When a robot finger curls, a pair of flat links, one on each flank, makes the second bone follow the first. Each link joins two 2 mm steel pins 47.9 mm apart and has 1.2 mm of room between the finger's flank and the pin's head; pressing with the fingertip pushes up to about 100 N along it, in compression. The pins must turn freely in it, and 24 links are needed a year.

Compression in a long thin strip means buckling, and the thickness decides that. At 1 mm thick and 3 mm wide, π² × 193,000 × 0.25 / 47.9² gives 208 N, twice the load. At 0.7 mm it would be about 71 N and the link would fold. The room under the pin's head allows no more than 1 mm with some play.

A flat outline with two holes is laser work, so the links are cut from 1 mm stainless 304 sheet.

The eyes are 4.6 mm across with 2.2 mm holes, which lets the pins turn. A pin presses on the edge of its hole with 100 / (2 × 1) = 50 MPa. The bar between the eyes can stay narrower, at 3 mm.

Tumbling takes off the burrs, which would otherwise scrape the finger's flank.

CAD program (FreeCAD, mm):

```python
"""Long coupler."""

import math
import FreeCAD as App
import Part
from FreeCAD import Vector

PHALANX = (42, 32, 32)
PIN_D = 2
LINK_T = 1
LINK_W = 3
LINK_EYE = 4.6
LINK_ENDS = (((-1.5, 8.5), (4.5, 3)), ((-3.5, 12), (4.5, 3)))  # each coupler's pins, from the knuckles at its two ends


def coupler_length(k):
    (x0, z0), (x1, z1) = LINK_ENDS[k]
    return math.hypot(x1 - x0, z1 - z0 - PHALANX[k])


k = 0

length = coupler_length(k)
r = LINK_EYE / 2
w = LINK_W / 2
dx = math.sqrt(r**2 - w**2)  # from an eye's centre to where the bar's sides meet it

p1 = Vector(dx, -w, 0)
p2 = Vector(length - dx, -w, 0)
p3 = Vector(length - dx, w, 0)
p4 = Vector(dx, w, 0)
outline = Part.Wire([
    Part.LineSegment(p1, p2).toShape(),
    Part.Arc(p2, Vector(length + r, 0, 0), p3).toShape(),
    Part.LineSegment(p3, p4).toShape(),
    Part.Arc(p4, Vector(-r, 0, 0), p1).toShape(),
])
link = Part.Face(outline).extrude(Vector(0, 0, LINK_T))

for x in (0, length):
    link = link.cut(Part.makeCylinder(PIN_D / 2 + 0.1, LINK_T + 2, Vector(x, 0, -1)))

result = link
Part.show(result)
```
